- The swinging piston of a small water pump: it rocks ±45° in a half-round chamber of 20 mm radius and 16 mm length, and pumps on both faces.
- Drive: a shaft tang of 6.8 × 4.8 mm on the chamber's axis, which should be free to float.
- Bearings: a plastic sleeve at each end of the chamber, 11 mm bore and 4.4 mm long, in a recess 5.6 mm deep. Its face lies level with the chamber's end and must seal against the vane. A squeezed O-ring of 1.5 mm cord behind the sleeve presses it there with 20 N, and lets it give.
- A sprung strip opposite the blade rubs on the hub at 6.85 mm radius.
- Two sliding seals, 2 mm thick, edge the blade at its tip and both ends. They reach in to 6.75 mm radius, with a rubber pad between them.
- Pressure up to 2.3 bar, either way. River water, day and night.
- 30 a year.

The vane has to seal on every edge yet never jam, so the seals touch and the blade doesn't. The blade stops 0.15 mm short of the chamber's wall and 0.1 mm short of each end. PET takes up little water, so these gaps last.

The hub is 13.7 mm across and the full 16 mm long. Its shoulders run against the sleeves' faces. Journals of 10.9 mm, 5 mm long, turn in the sleeves without reaching the bottom of their recesses.

The blade is 8 mm thick with a 2.1 mm slot for the seals, which leaves two leaves of 2.95 mm. Pressure puts 48 N on the blade. Even if one leaf took it all, its root would see about 14 MPa, and 2.6 mm fillets help there.

Blade and both journals are milled in one set-up to share an axis. A broached 7 × 5 mm hole gives the tang its play.

CAD program (build123d, mm):

```python
"""Vane."""

from build123d import *

EDGE = 0.6
SHAFT_PLAY = 0.1
SEAT_D = 14
TANG = (7, 5)
CHAMBER_R = 20
CHAMBER_L = 16
SLEEVE_BORE = 11
HUB_D, JOURNAL_D, JOURNAL_L = SEAT_D - 0.3, SLEEVE_BORE - SHAFT_PLAY, 5
VANE_W, VANE_CLEAR, FACE_CLEAR, VANE_ROOT = 8, 0.15, 0.1, 2.6
SEAL_T = 2
SEAL_PLAY = 0.1
SEAL_FROM = HUB_D / 2 - 0.1


def vane_outline():
    with BuildSketch() as outline:
        Rectangle(CHAMBER_R, VANE_W, align=(Align.MAX, Align.CENTER))
        Circle(CHAMBER_R - VANE_CLEAR, mode=Mode.INTERSECT)
        Circle(HUB_D / 2)
        fillet([v for v in outline.vertices() if abs(abs(v.Y) - VANE_W / 2) < 1e-6 and v.X > -HUB_D / 2], VANE_ROOT)
    return outline.sketch


with BuildPart() as vane:
    Cylinder(JOURNAL_D / 2, CHAMBER_L + 2 * JOURNAL_L)
    chamfer(vane.edges().filter_by(GeomType.CIRCLE), EDGE)
    Cylinder(HUB_D / 2, CHAMBER_L)
    extrude(vane_outline(), CHAMBER_L / 2 - FACE_CLEAR, both=True)
    with Locations((-SEAL_FROM, 0)):  # the seal's slot
        Box(CHAMBER_R, SEAL_T + SEAL_PLAY, CHAMBER_L, align=(Align.MAX, Align.CENTER, Align.CENTER), mode=Mode.SUBTRACT)
    Box(*TANG, 2 * CHAMBER_L, mode=Mode.SUBTRACT)

result = vane.part
```
